In a small vacuum valve a screwed stem presses this disc onto a metal seat. The stem turns as it closes; the disc must not rub round on the seat.

- Seat: brass cone of 90 degrees, from 11.5 down to 9.5 mm in diameter.
- Stem: flat end of 13 mm diameter with a bore 6 mm wide and 6.5 mm deep. Shut, this end stands 3.75 mm above the seat's 11.5 mm edge.
- A 2 mm pin enters the bore from one side, 3.2 mm above the stem's end. Its tip is 2.2 mm from the axis. It must pull the disc open and let it turn.
- Thrust 310 N in normal use, 940 N when forced.
- Seals vacuum against 1 bar without grease, with some solvent vapour.
- Near room temperature.
- 300 a year.

Sealing on bare brass without grease calls for a plastic that yields a little but doesn't creep away. PCTFE does this, gives off little gas and resists most solvents. A round part in such numbers is turned from rod.

The head is 13 mm in diameter, like the stem's end, which bears on its flat back. A 3 mm rim leads into a 90 degree cone that narrows to 9 mm. The cone therefore covers the whole seat, from 11.5 to 9.5 mm. The seat's projected area is 33 mm², so the pressure is 9 MPa in normal use and 28 MPa when forced.

A 5.8 mm shank, 6 mm long, fits the stem's bore with 0.2 mm of play, and ends 0.5 mm short of its floor. Thrust thus goes through the back and not the shank. A 4 mm neck, 2.4 mm wide, takes the pin with 0.2 mm free on each side. The stem can turn while the cone stands still, and lifts it when opened.

The model, in FreeCAD:

```python
"""Valve disc. Its back, on z = 0, bears on the stem's end, which turns on it while the cone stands still in its seat."""

import FreeCAD as App
import Part
from FreeCAD import Vector

EDGE = 0.5


def row(pitch, count, middle=0):
    return [middle + pitch * (k - (count - 1) / 2) for k in range(count)]


DISC_D, DISC_T, DISC_NOSE, DISC_SHANK, DISC_NECK = 13, 3, 9, 6, 4
DISC_PIN, DISC_PIN_UP, DISC_PLAY = (2, 6), 3.2, 0.2  # the disc swivels on the stem, kept by a pin in its neck


def turned(*profile):
    """A solid round z from (diameter, z) corners."""
    points = [Vector(d / 2, 0, z) for d, z in profile]
    section = Part.Face(Part.makePolygon(points + points[:1]))
    return section.revolve(Vector(0, 0, 0), Vector(0, 0, 1), 360)


shank, (low, high) = DISC_SHANK - DISC_PLAY, row(DISC_PIN[0] + 2 * DISC_PLAY, 2, DISC_PIN_UP)
nose = -DISC_T - (DISC_D - DISC_NOSE) / 2
neck = [(shank, 0), (shank, low), (DISC_NECK, low), (DISC_NECK, high), (shank, high),
        (shank, DISC_SHANK - EDGE), (shank - 2 * EDGE, DISC_SHANK), (0, DISC_SHANK)]

result = turned((0, nose), (DISC_NOSE, nose), (DISC_D, -DISC_T), (DISC_D, 0), *neck)
Part.show(result)
```
